Two carriages share one beam, each with a cable chain, and one carriage's chain bracket has to travel over the other's chain. That chain's top lies 2 mm below the carriage's upper edge, and the bracket should clear it by at least 15 mm. This part lifts the bracket: below it is the carriage's edge, 90 mm long and 10 mm wide, with M4 threads 34 mm left and 38 mm right of the middle, 14 mm deep; above it is a bracket 4 mm thick with matching holes. It moves at 500 mm/s and carries only the chain's end and some leads. The yearly need is 100.

A plain bar does this job. Flat 6061 bar of 20 x 10 mm is sawn to 90 mm and set on edge, so it covers the carriage's edge exactly and nothing sticks out to catch a lead.

Its 20 mm height puts the bracket's underside 22 mm above the neighbouring chain, where 15 is asked.

Two 4.5 mm holes run through the height, at the carriage's own spacing. One pair of M4 x 35 screws then clamps bracket, riser and carriage together: 35 - 4 - 20 leaves 11 mm in the 14 mm threads. No thread is needed in the riser. The holes are off centre by 2 mm, like the carriage's, so a bar turned end for end sticks out by 4 mm and shows the mistake.

CAD program (FreeCAD, mm):

```python
"""Bracket riser."""

import FreeCAD as App
import Part
from FreeCAD import Vector

CARRIAGE_W = 90
CARRIAGE_T = 10
RISER_H = 20  # under the left carriage's chain bracket, which so passes 22 over the other's chain
CLEAR = {3: 3.4, 4: 4.5, 5: 5.5, 6: 6.6, 8: 9, 10: 11}


def grid(xs, ys):
    return [(x, y) for x in xs for y in ys]


BRACKET_SCREWS = grid((-34, 38), [0])


def make_bracket_riser():
    riser = Part.makeBox(CARRIAGE_W, CARRIAGE_T, RISER_H, Vector(-CARRIAGE_W / 2, -CARRIAGE_T / 2, 0))
    for x, y in BRACKET_SCREWS:
        riser = riser.cut(Part.makeCylinder(CLEAR[4] / 2, RISER_H, Vector(x, y, 0)))
    return riser


result = make_bracket_riser()
Part.show(result)
```
